All supplies of a welding robot enter through one panel on the back of its iron base. The opening is 160 mm wide and runs from 20 to 124 mm above the floor; around it are six M5 threads, 86 mm either side of the middle at heights of 28, 71 and 114 mm, and a gasket. The panel carries two square-flanged connectors: one with a 47.6 mm shell and M4 screws on a 44.45 mm square, the other with a 41.3 mm shell and M3 screws on a 39.7 mm square. Their plugs have nuts of 55 and 48 mm. It also takes an M24 welding socket, two M10 unions for gas and grease, and an M6 earth stud. Plugs are pulled by hand among dust and spatter, and 1,500 panels are made a year.

A flat steel plate does the whole job, so I laser-cut it with every opening and tap the small threads afterwards. It measures 186 × 120 mm, which covers the gasket outside the six screws.

I choose 4.76 mm so that the connector screws and the earth stud thread straight into the plate. The connectors then need no nuts behind the panel.

The two connectors stand one above the other, 46 mm to one side, at heights of 46 and 101 mm. Both shells clear the opening's edge by about 2 mm. Between the plugs' nuts 55 − 27.5 − 24 = 3.5 mm remain, which is tight for fingers but keeps the other half free for the welding socket, unions and stud. Powder coating protects the outside. Paint would insulate the panel's earth, so the threads are plugged during coating, and a 14 mm circle round the earth stud stays bare on both faces.

The part in FreeCAD (millimetres):

```python
"""Connector plate, laid flat on its inner face: x runs from the panel's middle, y is the height above the floor."""

import math
import FreeCAD as App
import Part
from FreeCAD import Vector


def polar(radius, angle, centre=(0, 0)):
    return centre[0] + radius * math.cos(math.radians(angle)), centre[1] + radius * math.sin(math.radians(angle))


def ring(d, count, start=0, centre=(0, 0)):
    """Places on a bolt circle."""
    return [polar(d / 2, start + k * 360 / count, centre) for k in range(count)]


def grid(us, vs):
    return [(u, v) for u in us for v in vs]


CLEAR = {3: 3.4, 4: 4.5, 5: 5.5, 6: 6.6, 8: 9, 10: 11, 12: 13.5}
PLATE = 4.76
PLATE_TAPS = grid((-86, 86), (28, 71, 114))
CONNECTOR_PLATE = (-93, 93, 12, 132, 5)  # u0, u1, v0, v1, corner radius
# place, shell, square, screw
POWER_INLET = ((46, 46), 47.6, 44.45, 4)  # MIL-DTL-5015 size 32
SIGNAL_INLET = ((46, 101), 41.3, 39.7, 3)  # MIL-DTL-5015 size 28
RECEPTACLES = (POWER_INLET, SIGNAL_INLET)
POWER_TAPS, SIGNAL_TAPS = [(screw, ring(square * math.sqrt(2), 4, 45, place)) for place, shell, square, screw in RECEPTACLES]
WELD_INLET, GAS_INLET, EARTH_STUD, GREASE_OUTLET = (-30, 55), (-30, 101), (-64, 40), (-64, 74)
CONNECTOR_TAPS = [POWER_TAPS, SIGNAL_TAPS, (6, [EARTH_STUD])]


def plate(outline, thickness, *holes):
    """A flat piece on z = 0; holes: (diameter, places)."""
    u0, u1, v0, v1, radius = outline
    blank = Part.makeBox(u1 - u0, v1 - v0, thickness, Vector(u0, v0, 0))
    corners = [e for e in blank.Edges if e.BoundBox.ZLength > thickness / 2]
    blank = blank.makeFillet(radius, corners)
    drills = [Part.makeCylinder(d / 2, thickness + 2, Vector(u, v, -1)) for d, places in holes for u, v in places]
    return blank.cut(drills)


cover = plate(CONNECTOR_PLATE, PLATE, (CLEAR[5], PLATE_TAPS), *[(shell + 1, [place]) for place, shell, square, screw in RECEPTACLES],
              (24.5, [WELD_INLET]), (10.5, [GAS_INLET, GREASE_OUTLET]), *CONNECTOR_TAPS)

result = cover
Part.show(result)
```
